Dust must be kept out where a cable connector's foot is screwed to a servo motor's machined top face, which gets warm and may meet oil. The foot's sealing area is 22 × 28 mm with 4 mm corners, centred on a 15 mm pilot that bottoms in the motor and leaves a fixed gap of 1.2 mm. A cored pocket in the foot's underside, 16 mm wide, takes 1.3 mm off the area's front edge. Four M2.5 screws pass at ±7 and ±10 mm from the pilot's axis, the face is 30 mm wide and runs from a 0.6 mm step 12 mm ahead of that axis to 12 mm behind it, and the yearly need is 10,000.

The gap is fixed by metal, so the seal needs only the right thickness. Sheet of 1.5 mm is pressed to 1.2, a fifth, whatever torque the screws get.

Fluororubber (FKM) bears both the heat and the oil. A flat outline with five round holes suits a steel-rule die, which costs little to make for 10,000 pieces.

The outline stands 0.7 mm beyond the sealing area all round, at 23.4 × 29.4 mm, so the area's edge lands on rubber even if the piece sits slightly off. The pressed rubber is narrowest between the pilot and the foot's pocket, at 2.2 mm, and still closes the ring. It still fits the machined face. The middle hole is 15 mm, so the pilot centres the gasket. The screw holes are 3 mm, and at least 3 mm of rubber remains between each of them and the pilot or the edge.

The part in CadQuery (millimetres):

```python
"""Base gasket."""

import cadquery as cq

GASKET_T = 1.5
GASKET_LIP = 0.7
BASE_L = 22
BASE_W = 28
BASE_R = 4
BASE_SCREWS = [(x, y) for x in (-7, 7) for y in (-10, 10)]
BASE_PILOT_D = 15

gasket = (
    cq.Workplane("XY")
    .rect(BASE_L + 2 * GASKET_LIP, BASE_W + 2 * GASKET_LIP)
    .extrude(GASKET_T)
    .edges("|Z")
    .fillet(BASE_R + GASKET_LIP)
)
gasket = gasket.cut(cq.Workplane("XY").circle(BASE_PILOT_D / 2).extrude(GASKET_T))
gasket = gasket.cut(cq.Workplane("XY").pushPoints(BASE_SCREWS).circle(3 / 2).extrude(GASKET_T))

result = gasket
```
